- Left half of the guard frame round a distribution board's socket face. It takes knocks and is one of the board's supports on the ground.
- Datum: ground centre of the board; x right, y rearward, z up.
- Behind it: flat face of the HDPE body at y −84, outline 630 × 870 mm with 40 mm corners, z 6 to 876. The right half meets it at x 0.
- Sockets inside the frame stand up to 106 mm out from that face. On this side they fill x −252 to 0, z 120 to 757 when shut.
- Van rack limits: x −350, y −240.
- A second 500 N board may stand on top: 125 N comes down at x −215, y −181, and 250 N goes into the ground below.
- Pulled plugs tip the board forward, so ground contact belongs well forward.
- Mud, rain, immersion; −20 to +40 °C.
- 2,000 a year.

A frame that meets the ground and the knocks first can be a hollow HDPE section with 5 mm walls, rotationally moulded and welded to the HDPE body. Its front edge lies at y −215, 131 mm from the socket face, which leaves 131 − 106 = 25 mm beyond the longest fitting.

A groove 68 mm wide and 9 mm deep runs up the outside and over the top. It would lock a full ring into a mould that opens front to back; a half ring leaves its mould sideways. The ends are moulded 2 mm long and faced flat for the butt weld. A 3 mm end wall remains, so the hollow stays closed. Edges rounded to 2 mm at the rear seat form the groove for the weld to the body.

The recess side slopes outward and leaves a 28 mm edge at the mouth. The 6 mm high sole is flat as far forward as y −199, to resist tipping. A 4 mm hole through it vents and drains the hollow.

The part in CadQuery (millimetres):

```python
"""Left front rim."""

from math import atan, degrees, hypot, radians, tan
import cadquery as cq

WIDTH = 630
DEPTH = 430
SHELL_H = 870
FOOT_H, FOOT_L, FOOT_W, FOOT_R, FOOT_X, FOOT_Y, FOOT_TAPER = 6, 100, 54, 18, 215, 181, 30  # low soles, close under the rims' edges
FOOT_EDGE, FOOT_ROOT, VENT_D = 6, 3, 4  # a hole in each sole vents and drains the hollow rim
MID, TOP = FOOT_H + SHELL_H / 2, FOOT_H + SHELL_H
RIM_WALL = 5
CORNER_R, EDGE_R, RIM, RIM_R, MOUTH_R, FLOOR_R = 40, 12, 28, 10, 12, 8
SEAM_R = 2  # the rounded edges at which rims meet the body are the grooves of their welds
FILL_R = 1.5  # the melt fills the corners inside these edges
MOUTH = (WIDTH - 2 * RIM, SHELL_H - 2 * RIM)
FRONT_Y, FRONT_FLOOR = -84, (544, 742)
GROOVE_Y, GROOVE_W, GROOVE_FLOOR, GROOVE_DEEP, GROOVE_END, GROOVE_R = 130, 68, 48, 9, 104, 10


def rounded(width, height, radius):
    """A rectangle with rounded corners."""
    return cq.Sketch().rect(width, height).vertices().fillet(radius)


def beyond(plane, origin, way=1):
    """All that lies on one side of a plane."""
    return cq.Workplane(plane, origin=origin).rect(4 * SHELL_H, 4 * SHELL_H).extrude(way * 2 * SHELL_H)


def sharp_edges(body, convex):
    """The outside or the inside edges at which two faces meet at an angle."""
    solid, found = body.solids().val(), []
    for edge in solid.Edges():
        point = edge.positionAt(0.5)
        normals = [face.normalAt(point) for face in edge.ancestors(solid, "Face").Faces()]
        first, second = normals[0], normals[-1]
        if first.getAngle(second) > radians(15):
            # A small step sideways stays in the material only at an inside edge
            if solid.isInside(point + (first - second) * 0.1) != convex:
                found.append(edge)
    return found


def set_back(inset, slope):
    """How far the edge of a sloping wall moves across when all faces move in by inset."""
    return inset * (hypot(1, slope) - slope)


def blend(body, inset, inside=FLOOR_R, outside=RIM_R):
    """Rounds all sharp edges of the body."""
    body = body.newObject(sharp_edges(body, convex=False)).fillet(inside + inset)
    return body.newObject(sharp_edges(body, convex=True)).fillet(outside - inset)


def groove_form(inset):
    """One groove: up a side, over the top and down the other side, with rounded ends."""
    x, top, deep, start = WIDTH / 2, TOP, GROOVE_DEEP + inset, GROOVE_END + GROOVE_FLOOR / 2
    flare = (GROOVE_W - GROOVE_FLOOR) / 2 / GROOVE_DEEP
    floor = GROOVE_FLOOR / 2 + set_back(inset, flare)
    lip = floor + (deep + 1) * flare
    ends = (
        cq.Workplane("YZ", origin=(-x - 1, -GROOVE_Y, start))
        .placeSketch(rounded(2 * lip, 2 * lip, GROOVE_R + lip - GROOVE_FLOOR / 2))
        .extrude(deep + 1, taper=degrees(atan(flare)))
        .cut(beyond("XY", (0, 0, start)))
        .mirror("YZ", union=True)
    )
    path = (
        cq.Workplane("XZ", origin=(0, -GROOVE_Y, 0))
        .moveTo(-x, start)
        .lineTo(-x, top - CORNER_R)
        .tangentArcPoint((CORNER_R, CORNER_R))
        .lineTo(x - CORNER_R, top)
        .tangentArcPoint((CORNER_R, -CORNER_R))
        .lineTo(x, start)
    )
    run = (
        cq.Workplane("XY", origin=(0, -GROOVE_Y, start))
        .polyline([(-x - 1, -lip), (-x - 1, lip), (deep - x, floor), (deep - x, -floor)])
        .close()
        .sweep(path, transition="transformed")
    )
    return run.union(ends)


def shell_form(inset):
    """The grooved outside that body and rims share."""
    shell = (
        cq.Workplane("XY", origin=(0, 0, MID))
        .box(WIDTH - 2 * inset, DEPTH - 2 * inset, SHELL_H - 2 * inset)
        .edges("|Y")
        .fillet(CORNER_R - inset)
        .faces("|Y")
        .edges()
        .fillet(EDGE_R - inset)
        .cut(groove_form(inset))
    )
    return blend(shell, inset)


def rim_form(inset=0):
    """The solid that the rim's mould encloses, with stock on its ends; with inset = RIM_WALL, the room inside the skin."""
    front, seat = inset - DEPTH / 2, FRONT_Y - inset
    slopes = [(a - b) / (DEPTH - 2 * abs(FRONT_Y)) for a, b in zip(MOUTH, FRONT_FLOOR)]
    foot = 2 * set_back(inset, tan(radians(FOOT_TAPER)))
    sole = (
        cq.Workplane("XY", origin=(-FOOT_X, -FOOT_Y, FOOT_H + FOOT_ROOT + inset))
        .placeSketch(rounded(FOOT_L - foot, FOOT_W - foot, FOOT_R - foot / 2))
        .extrude(-FOOT_H - FOOT_ROOT, taper=FOOT_TAPER)
    )
    form = blend(shell_form(inset).union(sole), inset, FOOT_ROOT, FOOT_EDGE)
    form = form.cut(beyond("XZ", (0, seat, 0), -1))

    # The recess
    mouth, floor = (
        rounded(*[v + 2 * set_back(inset, lean * slope) for v, slope in zip(size, slopes)], MOUTH_R + inset)
        for size, lean in ((MOUTH, 1), (FRONT_FLOOR, -1))
    )
    recess = (
        cq.Workplane("XZ", origin=(0, seat, MID))
        .placeSketch(floor, mouth.moved(cq.Location((0, 0, seat - front))))
        .loft(ruled=True)
    )
    form = form.cut(recess)
    form = form.newObject(form.faces("<Y").val().innerWires()[0].Edges()).fillet(RIM_R - inset)

    form = form.cut(beyond("YZ", (SEAM_R - inset, 0, 0)))
    return form.newObject(sharp_edges(form, convex=True)).fillet(FILL_R if inset else SEAM_R)


def make_left_front_rim():
    """The front rim takes in a whole groove, and is parted in the middle to leave its moulds sideways."""
    vent = cq.Workplane("XY", origin=(-FOOT_X, -FOOT_Y, 0)).circle(VENT_D / 2).extrude(RIM_WALL + 1)
    return (
        rim_form()
        .cut(rim_form(RIM_WALL))
        # The ends are faced down past their rounded edges, for the butt weld between the halves
        .cut(beyond("YZ", (0, 0, 0)))
        .cut(vent)
    )


result = make_left_front_rim()
```
